- Holds one of four tabs of a culture housing down on a moving stage, so that the housing can be taken off for cleaning.
- Datum: the housing's middle plane, and the stage's upper face.
- The tab is 4 mm thick and 12 mm long, and reaches from 50 to 55 mm out.
- The housing's lid rises beside it, with its side at 50 mm and 0.2 mm of play each way on its hinge, and must open freely.
- An M5 screw stands in the stage 62 mm out, with a nut 8 mm across flats above the block.
- The stage ends 71.5 mm out.
- Load: the housing pulls a tab up with at most 4 N, up to millions of times.
- 80 a year.

The pull is only 4 N, so strength doesn't matter. What matters is that the nut's force really reaches the tab.

A block with a flat underside could rest on the stage right under the nut and leave the tab loose. So this one touches at two places only: the tab, under a rebate 4 mm wide and 4 mm high, and a heel 3 mm wide at the outer end. Between them the underside is relieved by 1 mm. With the screw 10.7 mm from the inner side, close to 40% of the nut's force presses on the tab.

The block is 18 mm wide, 19 mm long and 9.5 mm high, milled from 6061 plate and anodised black. It starts 51.3 mm out, nominally 1.3 mm from the lid, and ends 2.2 mm inside the stage's edge. A gap of 0.3 mm is too small: the block can shift 0.25 mm inward on its screw and the lid 0.2 mm outward, so they can overlap by 0.15 mm, and by more if the block sits askew, and the lid then rubs or jams. With 1.3 mm, a straight block leaves the lid 0.85 mm. An askew one turns by 5° at most before the rebate's wall meets the tab; its corner then stands 0.55 mm further in, and the lid still has 1.3 - 0.2 - 0.55 = 0.55 mm. The rebate runs across the whole block, so its place along the tab isn't critical. A 5.5 mm hole passes the M5 screw.

CAD program (build123d, mm):

```python
"""Clamp block."""

from build123d import *

CLEAR = {2: 2.4, 2.5: 2.9, 3: 3.4, 4: 4.5, 5: 5.5, 6: 6.6, 8: 9}
THREE_EIGHTHS = 9.5
TRAY_T = 4
CLAMP_REBATE = 4  # its wall stands 0.3 clear of the tab's end
CLAMP_HEEL, CLAMP_RELIEF = 3, 1  # a clamp block stands on its heel and on the tab alone
CLAMP_BLOCK_W, CLAMP_BLOCK = 18, 19  # across and along the housing's side
CLAMP_X = 51.3  # 1.3 from the lid, for the play of both and a block that sits askew
CLAMP_BOLT_X = 62
DOWN = (Align.CENTER, Align.CENTER, Align.MAX)


def bore(d, depth):
    Cylinder(d / 2, depth, align=DOWN, mode=Mode.SUBTRACT)


with BuildPart() as block:  # x = 0 is the side toward the housing
    Box(CLAMP_BLOCK_W, CLAMP_BLOCK, THREE_EIGHTHS, align=(Align.MIN, Align.CENTER, Align.MIN))
    Box(CLAMP_REBATE, CLAMP_BLOCK, TRAY_T, align=(Align.MIN, Align.CENTER, Align.MIN), mode=Mode.SUBTRACT)
    Box(CLAMP_BLOCK_W - CLAMP_HEEL, CLAMP_BLOCK, CLAMP_RELIEF, align=(Align.MIN, Align.CENTER, Align.MIN), mode=Mode.SUBTRACT)
    with Locations((CLAMP_BOLT_X - CLAMP_X, 0, THREE_EIGHTHS)):
        bore(CLEAR[5], THREE_EIGHTHS)

result = block.part
```
